At each side of a network port's mouth, radio noise would leak between module, cage and bracket unless all three touch at points less than about 5 mm apart. The cage's side wall is 0.25 thick and 9.8 high inside; the module slides past its inner face with 0.15 of play, and the bracket's window edge faces its outer face at 0.45, from 3.2 to 4.0 behind the mouth. One piece per side must bridge both gaps, survive repeated plugging without catching the module's nose, and let the bracket slide on from the front: 100,000 a year.

Both gaps lie on either side of one wall edge, so a single strip folded round that edge can serve both. I use 0.05 spring stainless 301, stamped and formed on a multi-slide, and spot-weld it to the wall. The fold's inside radii are 0.2, four thicknesses, so the hard strip doesn't crack.

Inside, an arch stands 0.49 into the port, and the module presses it back by about 0.34. Outside, an arch stands 0.75 off the wall; the window presses it by 0.3. Its crest is 3.5 behind the mouth, within the bracket's thickness and 0.1 ahead of its middle. Both arches slope gently from the fold and end in free tips, so parts arriving from the front ride up them.

The strip is 8.8 wide, 0.5 short of the wall's corners at each end. One 0.35 slit makes two fingers, 4.2 wide, that follow uneven surfaces separately.

The part in CadQuery (millimetres):

```python
"""Short shield spring."""

import math

import cadquery as cq

CAGE_T = 0.25
SHIELD_T, SHIELD_R, SHIELD_ARCH_R, SHIELD_BAND, SHIELD_SLIT = 0.05, 0.2, 4, 0.9, 0.35
INNER_CREST, OUTER_CREST = (4.5, -0.5), (3.6, 1.1)  # the arches, before the module and the window press them
INNER_TIP, OUTER_TIP = 8, 6.5
SHORT_SHIELD = (8.8, 2)
HEM_X, HEM_IN, HEM_OUT = -SHIELD_R - SHIELD_T / 2, -SHIELD_T / 2, 2 * SHIELD_R + 1.7 * SHIELD_T
SHIELD_LINE = ([(INNER_TIP, HEM_IN), INNER_CREST, (SHIELD_BAND, HEM_IN), (HEM_X, HEM_IN), (HEM_X, HEM_OUT),
                (SHIELD_BAND, HEM_OUT), OUTER_CREST, (OUTER_TIP, CAGE_T + SHIELD_T)],
               [SHIELD_ARCH_R, SHIELD_R, SHIELD_R, SHIELD_R, SHIELD_R, SHIELD_ARCH_R])


def strip(line, thickness):
    """The section of a bent strip."""
    corners, radii = line
    points = [cq.Vector(x, y, 0) for x, y in corners]
    ways = [(b - a).normalized() for a, b in zip(points, points[1:])]

    # the ends of the straights along the middle of the strip, each with its direction
    stops = [(points[0], ways[0])]
    for corner, radius, a, b in zip(points[1:], radii, ways, ways[1:]):
        reach = (radius + thickness / 2) * math.tan(a.getAngle(b) / 2)
        stops += [(corner - a * reach, a), (corner + b * reach, b)]
    stops.append((points[-1], ways[-1]))

    half = thickness / 2
    left = [(p.x - w.y * half, p.y + w.x * half) for p, w in stops]
    right = [(p.x + w.y * half, p.y - w.x * half) for p, w in stops]

    outline = cq.Workplane("XY").moveTo(*right[0])
    for side in (left, right[::-1]):
        for i, point in enumerate(side):
            if i > 0 and i % 2 == 0:
                outline = outline.tangentArcPoint(point, relative=False)
            else:
                outline = outline.lineTo(*point)
    return outline.close()


def slit_places(width, fingers):
    return [(i / fingers - 0.5) * width for i in range(1, fingers)]


def make_shield_spring(width, fingers):
    spring = strip(SHIELD_LINE, SHIELD_T).extrude(width / 2, both=True)
    start, end = SHIELD_BAND - SHIELD_R, INNER_TIP + 1
    slits = (
        cq.Workplane("XZ")
        .pushPoints([((start + end) / 2, z) for z in slit_places(width, fingers)])
        .rect(end - start, SHIELD_SLIT)
        .extrude(2, both=True)
    )
    return spring.cut(slits)


result = make_shield_spring(*SHORT_SHIELD)
```
